In the lid of a child's art case, this part holds the dry tools. It lies on a plywood panel in an opening of 142 x 104 mm, and must stay below the rim, 15 mm above the panel. It takes eight wrapped crayons, 8.2 mm thick and 89 mm long; a hexagonal pencil, 6.5 mm across flats and 87.5 mm long; an eraser of 38.5 x 18 x 7 mm in a card sleeve 0.2 mm thick; and a sharpener of 26 x 16 mm, 12.7 mm high, whose sides are hollowed by 1.3 mm.

The lid stands upright in use and is carried upside down, so each tool must hold on its own, yet come out with a child's fingers. A crayon weighs 3.8 g. We make 100,000 a year, and want tooling that is cheap to change.

Vacuum forming from 0.5 mm HIPS sheet keeps the tool cheap. The walls have 3 degrees of draft, so small beads along them do the holding; these undercuts spring off the forming tool.

Crayons lie at 10.6 mm pitch between ribs 7.5 mm high. Above each crayon's middle, a pair of beads closes to 7.5 mm over its 8.2 mm. Neighbouring pairs are 14 mm apart along the ribs, so the shared rib can flex. The pencil's beads stand 6.0 mm apart, and the eraser's 17.75 mm, which grips it with or without the sleeve. The sharpener is held at its hollow sides.

A notch across the pencil and a trough between eraser and sharpener let fingers in. The flange is 141 x 103 mm, leaving 0.5 mm all round, and is glued to the panel with the lowest floors. The tray is 14 mm high, 1 mm below the rim. Forming scatter may exceed the grip, so the beads need a trial.

The part in FreeCAD (millimetres):

```python
"""Tool tray."""

import FreeCAD as App
import Part
from FreeCAD import Vector
from math import acos, cos, degrees, pi, radians, sin, tan

LENGTH, WIDTH = 158, 120
RAIL_T = 8
CRAYON_D = 8
WRAPPER_T = 0.1
WRAPPER_D = CRAYON_D + 2 * WRAPPER_T
PENCIL_AF = 6.5
ERASER_W = 18
ERASER_L = 38.5
SHARP_W = 16
SHARP_L = 26
WAIST = 1.3
WAIST_L = 19
MOULD_DRAFT = 1
TRAY_WALL, DRAFT, BLEND = 0.25, 3, 0.9
TRAY_PLAY, POCKET_R = 1, 2
FLANGE_L, FLANGE_W = LENGTH - 2 * RAIL_T - TRAY_PLAY, WIDTH - 2 * RAIL_T - TRAY_PLAY  # glued to the panel
GRIP = 0.25  # by which each bead stands into the pencil's or sharpener's room; the bare eraser's two beads share it
NIB_D, NIB_X = 2.5, 6  # upright nibs that locate the eraser's ends
BEAD_D, BEAD_L = 2, 5  # beads along the walls, undercuts that spring off the forming tool
FLOOR = TRAY_WALL  # these floors lie on the panel and are glued to it
TOOL_TRAY = (137, 98.2, 14, 5.8, 3.5)  # length, width, height, corner, rim
TOOL_DECK, DECK_FROM, DECK_TO = 8, -66.5, -22.5
CRAYON_X = -16.8
CRAYON_Z = FLOOR + WRAPPER_D / 2
CRAYON_PITCH = 10.6
CRAYON_XS = [CRAYON_X + i * CRAYON_PITCH for i in range(8)]
RIB_L, RIB_W, RIB_Z = 36, 1.9, 7.5
THROAT, THROAT_Z = WRAPPER_D - 0.7, CRAYON_Z + 1.5  # the ribs' beads close over each crayon and press it to the floor
STAGGER = 7  # neighbours' beads stand apart, so that the rib between them can give
PENCIL_X = -57.8
PENCIL_Z = 5
CHANNEL_L = 88.6
CHANNEL_W = 7.8
PENCIL_BEAD_Y, PENCIL_BEAD_Z = 14, PENCIL_Z + 0.6  # the beads grip its flats, or close over its corners
PENCIL_AC = PENCIL_AF / cos(pi / 6)
NOTCH_L, NOTCH_W, NOTCH_Z = 14, 13, 4  # finger notch across the pencil
POCKET_X, ERASER_Y, SHARP_Y = -37.3, 17.5, -27
ERASER_POCKET, SHARP_POCKET, TROUGH_W, TROUGH_DEPTH = (19.5, 43), (SHARP_W + 1.6, SHARP_L + 1.6), 13, 4


def arc_radius(chord, rise):
    return rise / 2 + chord**2 / (8 * rise)


def arc(x, y, radius, start, end, z=0):
    """A level arc about (x, y), from one angle to another."""
    points = [
        Vector(x + radius * cos(radians(a)), y + radius * sin(radians(a)), z)
        for a in (start, (start + end) / 2, end)
    ]
    return Part.Arc(*points).toShape()


def outline(arcs):
    """A closed wire through the arcs in turn, with straight lines across the gaps."""
    edges = []
    for this, following in zip(arcs, arcs[1:] + arcs[:1]):
        edges.append(this)
        start, end = this.Vertexes[-1].Point, following.Vertexes[0].Point
        if start.distanceToPoint(end) > 1e-6:
            edges.append(Part.makeLine(start, end))
    return Part.Wire(edges)


def plan(length, width, corner, grow, z, waist=0):
    """A rounded rectangle, a slot along y if it has no corner, or a circle if length and width are alike."""
    if length == width:
        return Part.Wire([Part.makeCircle(length / 2 + grow, Vector(0, 0, z))])
    if not corner:
        y, radius = (width - length) / 2, length / 2 + grow
        return outline([arc(0, y, radius, 0, 180, z), arc(0, -y, radius, 180, 360, z)])
    x, y = length / 2 - corner, width / 2 - corner
    arcs = []
    for side, turn in ((1, 0), (-1, 180)):
        arcs.append(arc(side * x, -side * y, corner + grow, turn - 90, turn, z))
        if waist:
            radius = arc_radius(WAIST_L, waist)
            middle = length / 2 + radius - waist
            reach = radius + 2 * corner
            swing = degrees(acos((reach - waist) / reach))
            end_x, end_y = side * (length / 2 - 2 * corner), side * reach * sin(radians(swing))
            arcs += [
                arc(end_x, -end_y, 2 * corner + grow, turn, turn + swing, z),
                arc(side * middle, 0, radius - grow, turn + 180 + swing, turn + 180 - swing, z),
                arc(end_x, end_y, 2 * corner + grow, turn - swing, turn, z),
            ]
        arcs.append(arc(side * x, side * y, corner + grow, turn, turn + 90, z))
    return outline(arcs)


def level_edges(shape, z):
    return [edge for edge in shape.Edges if abs(edge.CenterOfMass.z - z) < 1e-4]


def mound(x, y, length, width, corner, top, under):
    """A drafted block with a rounded top edge, standing on z = 0; its sizes hold at the top."""
    spread = top * tan(radians(DRAFT)) - under
    height = top - under
    lower = plan(length, width, corner, spread, 0)
    upper = plan(length, width, corner, spread - height * tan(radians(DRAFT)), height)
    block = Part.makeLoft([lower, upper], True, True)
    return block.makeFillet(BLEND - under, level_edges(block, height)).translated(Vector(x, y, 0))


def hollow(x, y, length, width, corner, floor, mouth, under, waist=0):
    """The room of a drafted pocket with a rounded floor edge; its sizes hold at the mouth."""
    depth = mouth - floor + under
    upper = plan(length, width, corner, under, mouth, waist)
    lower = plan(length, width, corner, under - depth * tan(radians(DRAFT)), mouth - depth, waist)
    room = Part.makeLoft([lower, upper], True, True)
    return room.makeFillet(BLEND - TRAY_WALL + under, level_edges(room, mouth - depth)).translated(Vector(x, y, 0))


def beads(x, y, z, gap, under):
    """Two beads that face each other across a gap."""
    radius, end = BEAD_D / 2 - under, BEAD_L / 2 - under
    rounding = radius - 0.1
    flat = radius - rounding
    back = Part.makePolygon([Vector(flat, end, 0), Vector(0, end, 0), Vector(0, -end, 0), Vector(flat, -end, 0)])
    profile = Part.Wire(
        [
            arc(flat, rounding - end, rounding, -90, 0),
            Part.makeLine(Vector(radius, rounding - end, 0), Vector(radius, end - rounding, 0)),
            arc(flat, end - rounding, rounding, 0, 90),
        ]
        + back.Edges
    )
    bead = Part.Face(profile).revolve(Vector(0, 0, 0), Vector(0, 1, 0), 360)
    return [
        bead.rotated(Vector(0, 0, 0), Vector(0, 0, 1), 90 - 90 * side).translated(
            Vector(x + side * (gap + BEAD_D) / 2, y, z)
        )
        for side in (-1, 1)
    ]


def basin(length, width, height, corner, rim, floor, under):
    form = mound(0, 0, length, width, corner, height, under).cut(
        hollow(0, 0, length - 2 * rim, width - 2 * rim, corner - rim, floor, height, under)
    )
    return form.makeFillet(BLEND - under, mouths(form, height - under))


def mouths(form, deck):
    """The edges round the pockets in a deck."""
    faces = [
        face
        for face in form.Faces
        if isinstance(face.Surface, Part.Plane)
        and abs(face.Surface.Axis.z) > 0.999
        and abs(face.CenterOfMass.z - deck) < 0.01
    ]
    return [
        edge
        for face in faces
        for wire in face.Wires
        if not wire.isSame(face.OuterWire)
        for edge in wire.Edges
    ]


def slope(rise, draft=DRAFT):
    """How much a width changes with its draft over that rise."""
    return 2 * rise * tan(radians(draft))


def pinch(size, rise):
    """From a tool's middle to the nib that grips it so far under the nib's top."""
    return (size + slope(rise) + NIB_D) / 2 - GRIP


def tool_tray_form(under):
    _, width, _, _, rim = TOOL_TRAY
    trough, middle = arc_radius(TROUGH_W, TROUGH_DEPTH), (FLOOR + TOOL_DECK) / 2
    ends = pinch(ERASER_L, middle) + GRIP
    ribs = [(x + CRAYON_PITCH / 2, RIB_W, 0) for x in CRAYON_XS[:-1]]
    ribs += [(x + side * (CRAYON_PITCH + RIB_W) / 2, 2 * RIB_W, 1.2) for x, side in ((CRAYON_XS[0], -1), (CRAYON_XS[-1], 1))]
    grips = [(x, STAGGER * (-1) ** i, THROAT_Z, THROAT) for i, x in enumerate(CRAYON_XS)]
    grips += [(PENCIL_X, y, PENCIL_BEAD_Z, PENCIL_AF - 2 * GRIP) for y in (-PENCIL_BEAD_Y, PENCIL_BEAD_Y)]
    grips += [(POCKET_X, ERASER_Y, middle, ERASER_W - GRIP)]  # with or without its sleeve
    grips += [(POCKET_X, SHARP_Y, middle, SHARP_W - 2 * WAIST - slope(middle, MOULD_DRAFT) - 2 * GRIP)]

    form = (
        basin(*TOOL_TRAY, FLOOR, under)
        .fuse(mound((DECK_FROM + DECK_TO) / 2, 0, DECK_TO - DECK_FROM, width - rim, 1.2, TOOL_DECK, under))
        .removeSplitter()
        .cut(hollow(PENCIL_X, 0, CHANNEL_W, CHANNEL_L, POCKET_R, PENCIL_Z - PENCIL_AC / 2, TOOL_DECK, under))
        .cut(hollow(POCKET_X, ERASER_Y, *ERASER_POCKET, POCKET_R, FLOOR, TOOL_DECK, under))
        .cut(hollow(POCKET_X, SHARP_Y, *SHARP_POCKET, POCKET_R, FLOOR, TOOL_DECK, under, WAIST))
    )
    form = form.makeFillet(BLEND - under, mouths(form, TOOL_DECK - under))
    form = form.cut(hollow(PENCIL_X, 0, NOTCH_L, NOTCH_W, NOTCH_W / 2 - 0.5, NOTCH_Z, TOOL_DECK, under))
    finger_trough = Part.makeCylinder(
        trough + under,
        ERASER_Y - SHARP_Y - 5,
        Vector(POCKET_X, SHARP_Y + 5, TOOL_DECK - TROUGH_DEPTH + trough),
        Vector(0, 1, 0),
    )
    form = form.cut(finger_trough)
    mounds = [mound(x, 0, across, RIB_L, corner, RIB_Z, under) for x, across, corner in ribs]
    for x in (-NIB_X, NIB_X):
        for y in (-ends, ends):
            mounds.append(mound(POCKET_X + x, ERASER_Y + y, NIB_D, NIB_D, 0, TOOL_DECK - 1, under))
    form = form.multiFuse(mounds).removeSplitter()
    return form.multiFuse([bead for grip in grips for bead in beads(*grip, under)]).removeSplitter()


flange = Part.makeBox(FLANGE_L, FLANGE_W, TRAY_WALL, Vector(-FLANGE_L / 2, -FLANGE_W / 2, 0))
result = flange.fuse(tool_tray_form(0)).removeSplitter().cut(tool_tray_form(TRAY_WALL)).removeSplitter()
Part.show(result)
```
